Needed: the support under a soccer robot's kicker motor, four a year.

Take the motor's axis and this part's front face as datum. The can is 35.8 mm across and runs back from that face; a gear plate rests against the front. An upper clamp half starts 0.4 mm above the axis and must not touch yours. The lower deck's top is 68 mm below. Two M4 rods pass from deck to deck, 25 mm either side and 5 mm behind the face, pulling 150 N each when set; 20 K of cold takes 42 N off each. Only the clamp resists the motor's 2 N m stall torque.

A kicker rod will later pass fore and aft, 34.5 mm below the axis. Leave at least 20 mm for it and its guide.

Two wheel motors run close behind. Their cans are 33 mm across, with axes 48 mm below yours. Both axes start on the centreline 44.5 mm behind the face and head outward, 30° forward of crosswise.

A solid acrylic plate, 64 mm wide and 10 thick, stands on the deck and carries the motor in a half-round seat. Its top is 0.4 mm below the axis, so a gap of 0.8 mm stays open and both rods press on the can. With a friction of 0.2 the grip is 2 × 0.2 × 300 N × 17.9 mm = 2.1 N m, just above stall. In 20 K of cold the rods pull only 108 N each, and the grip falls to 1.55 N m: 0.45 short, so with the clamp alone the motor could turn in its seat. The can is therefore also bonded into this seat with neutral-cure silicone, which doesn't attack acrylic. Stall is 112 N at the can's skin, or 0.2 MPa on the seat's 550 mm², where such silicone holds about 1 MPa, so the bond carries it even without friction. That needs a test, once the silicone has cured: shut in between can and seat, it may take two weeks. To change the motor, the bond has to be cut.

The wheel motors would cut about 3 mm into the plate's rear edges. Two bevels at 30°, parallel to the cans, rise from the foot and clear them by about 0.3 mm. They leave 2.7 mm of wall beside the rod holes, and 2.3 mm at the lead-in of their mouths. A chamfer cutter makes them after the outline is milled.

The kicker rod gets a 26 mm opening. It leaves a bridge of only 3.6 mm under the motor's seat, the first place I would look for crazing.

CAD program (CadQuery, mm):

```python
"""Front upright.

The origin lies on the motor's axis, in the front face; x runs across, y up and z forward.
The motor's can is bonded into the half-round seat with neutral-cure silicone.
GROUND, LOWER_TOP, GUIDE_Z and KICKER_Z are heights above the floor.
"""

from math import radians, tan
import cadquery as cq

DECK_T = 4
GROUND = 4
LOWER_TOP = GROUND + DECK_T
M4_HOLE = 4.5
LEAD_IN = 0.4
BLOCK_W, BLOCK_T, SCREW_PITCH = 64, 10, 50
CLAMP_GAP = 0.8
GUIDE_D, GUIDE_Z = 26, 41.5
RELIEF_W, RELIEF_L, RELIEF_OFF, RELIEF_ANGLE = 5.8, 29, 0.3, 30  # bevels up from the front upright's foot, which clear the two wheel motors
KICKER_Z = 76
KICKER = dict(can_d=35.8)

y0, y1, seat = LOWER_TOP - KICKER_Z, -CLAMP_GAP / 2, KICKER["can_d"]

# Half of a motor clamp, from y0 to y1 above the motor's axis
upright = (
    cq.Workplane("XY", origin=(0, y0, -BLOCK_T))
    .box(BLOCK_W, y1 - y0, BLOCK_T, centered=(True, False, False))
    .cut(cq.Workplane("XY").circle(seat / 2).extrude(-BLOCK_T))
    .edges("|Z")
    .edges(cq.selectors.BoxSelector((-seat / 2 - 0.01, -CLAMP_GAP, -BLOCK_T), (seat / 2 + 0.01, CLAMP_GAP, 0)))
    .chamfer(LEAD_IN)
    .cut(cq.Workplane("XY").center(0, GUIDE_Z - KICKER_Z).circle(GUIDE_D / 2).extrude(-BLOCK_T))
)

# Screw holes, countersunk at both ends
upright = (
    upright
    .copyWorkplane(cq.Workplane("XZ", origin=(0, y0, -BLOCK_T / 2)))
    .pushPoints([(-SCREW_PITCH / 2, 0), (SCREW_PITCH / 2, 0)])
    .cskHole(M4_HOLE, M4_HOLE + 2 * LEAD_IN, 90)
    .copyWorkplane(cq.Workplane("ZX", origin=(0, y1, -BLOCK_T / 2)))
    .pushPoints([(0, -SCREW_PITCH / 2), (0, SCREW_PITCH / 2)])
    .cskHole(M4_HOLE, M4_HOLE + 2 * LEAD_IN, 90)
)

reach, tip = RELIEF_W + RELIEF_OFF, RELIEF_OFF / 2
for x in (-BLOCK_W / 2 - RELIEF_OFF, BLOCK_W / 2 + RELIEF_OFF):
    relief = (
        cq.Workplane("XY", origin=(x, LOWER_TOP + RELIEF_L / 2 - KICKER_Z, -BLOCK_T))
        .slot2D(RELIEF_L + 2 * reach, 2 * reach, 90)
        .workplane(offset=(reach - tip) * tan(radians(RELIEF_ANGLE)))
        .slot2D(RELIEF_L + 2 * tip, 2 * tip, 90)
        .loft(ruled=True)
    )
    upright = upright.cut(relief)

result = upright
```
